- Sets the distance between the inner rings of two spindle bearings, so that one nut clamps both.
- Datum: rear face of the front inner ring. The rear inner ring begins 75 mm behind it.
- Inner rings: 40 mm bore with 1 mm corner chamfers, 48.5 mm outside; bearing seals start just beyond.
- Shaft of stainless steel 420 inside: 40.01 mm journals, which the part must pass over, and 39.4 mm between them.
- Stationary housing outside: 62 mm bore.
- Carries the locknut's clamping force and turns at 1,500 rpm.
- Run-out at the chuck is limited to 0.03 mm, so the rings must not be tilted.
- Dry, greased surroundings, warm in use. 150 a year.

Under the nut's force, end faces out of parallel would bend the shaft and show as run-out at the chuck. The end faces therefore matter most: the tube is turned from C45, then both are ground to a length of 75 mm and parallel within 0.005 mm. Even if the shaft took up all of that error, the chuck, some 125 mm ahead of the front bearing, would run out by only about 0.014 mm. Steel also expands nearly as the shaft does, so clamping changes little as the spindle warms. Oil is enough protection in greased surroundings.

The bore is 40.1 mm. It slides over the 40.01 mm journals with 0.09 mm to spare and still sits close to centre.

The outside is 46 mm, 1.25 mm inside the rings' rim all round. It presses only on the inner rings, stays clear of the seals and leaves 8 mm to the housing. The wall is 2.95 mm.

The model, in CadQuery:

```python
"""Spacer."""

import cadquery as cq

LEAD_IN, EDGE = 0.5, 0.3
BEARING_W = 15
BEARING_SPAN = 90
SPACER_ID, SPACER_OD, SPACER_L = 40.1, 46, BEARING_SPAN - BEARING_W

spacer = (
    cq.Workplane("XY")
    .circle(SPACER_OD / 2)
    .circle(SPACER_ID / 2)
    .extrude(SPACER_L)
    .edges("%CIRCLE")
    .edges(cq.selectors.RadiusNthSelector(-1))
    .chamfer(EDGE)
    .edges("%CIRCLE")
    .edges(cq.selectors.RadiusNthSelector(0))
    .chamfer(LEAD_IN)
)

result = spacer
```
